The spindle of a robot's spinning weapon must stand over the main switch, on the same axis. This part holds it there. Heights are from the base plate's top face.

- Switch: 36 mm long, 26 mm wide and 20 mm high, centred on the axis. A 5 mm lead leaves each end near the floor.
- Spindle: a flange of 61.96 mm diameter and 8 mm thickness, its underside at 22 mm. Six M5 threads at radius 25, at 50, 90 and 130° from the switch's length and opposite. The screws come through the base plate.
- Bearing housing: 61 mm diameter, turning, from 32 mm upward. Keep dust from its lower end. Its wider flange starts at 69 mm.
- Top plate: 2.5 mm thick, underside at 50 mm; its hole is cut to suit.
- Nearest unit on the base plate: 42 mm from the axis.
- Hits tilt the spindle with about 1,000 N m, which both plates should share.

Quantity: one a year.

If the base plate alone held the spindle, it would take the whole tilt. So the tower is 55 mm tall and passes through the top plate as well, where its 80 mm outside fits the hole. The two plates then resist as a pair.

It is turned from 6061-T6. Outside and bore come from one chucking, so the spindle stands true to the top plate's seat. The 62 mm bore starts 22 mm up: its floor seats the flange and its wall centres it. The wall is 9 mm thick. Higher up, the same bore surrounds the turning housing with a 0.5 mm gap over 22 mm, which is packed with grease against dust.

A milled tunnel, 28 mm wide and 23 mm high, runs right through the foot for the switch and its leads. It opens 1 mm into the bore, so the flange rests on the solid metal at both sides. All six 5.5 mm screw holes go down through that metal.

The part in CadQuery (millimetres):

```python
"""Tower. Carries the spindle over the main switch. It stands on the base plate and fits the top plate, so that both take the rotor's tilt."""

import math
import cadquery as cq

RIBS = 6
CLEAR = {3: 3.4, 4: 4.5, 5: 5.5}
LEAD_IN = 0.5
TOWER_D, TOWER_H, TOWER_SEAT, TUNNEL_W, TUNNEL_H = 80, 55, 22, 28, 23
FLANGE_D = 62
FLANGE_SCREW_R = 25
FLANGE_SCREW_TURNS = (50, 90, 130)
CENTRE = (0, 0)


def toward(radius, degrees, at=CENTRE):
    return at[0] + radius * math.cos(math.radians(degrees)), at[1] + radius * math.sin(math.radians(degrees))


def polar(radius, count=RIBS, start=0):
    return [toward(radius, start + 360 * k / count) for k in range(count)]


FLANGE_SCREWS = [p for turn in FLANGE_SCREW_TURNS for p in polar(FLANGE_SCREW_R, 2, turn)]

tunnel = cq.Workplane("XY").box(2 * TOWER_D, TUNNEL_W, TUNNEL_H, centered=(True, True, False))
screw_holes = cq.Workplane("XY").pushPoints(FLANGE_SCREWS).circle(CLEAR[5] / 2).extrude(TOWER_H)

tower = (
    cq.Workplane("XY")
    .circle(TOWER_D / 2)
    .extrude(TOWER_H)
    .cut(cq.Workplane("XY", origin=(0, 0, TOWER_SEAT)).circle(FLANGE_D / 2).extrude(TOWER_H))
    .faces("<Z or >Z")
    .edges()
    .chamfer(LEAD_IN)
    .cut(tunnel)
    .cut(screw_holes)
)

result = tower
```
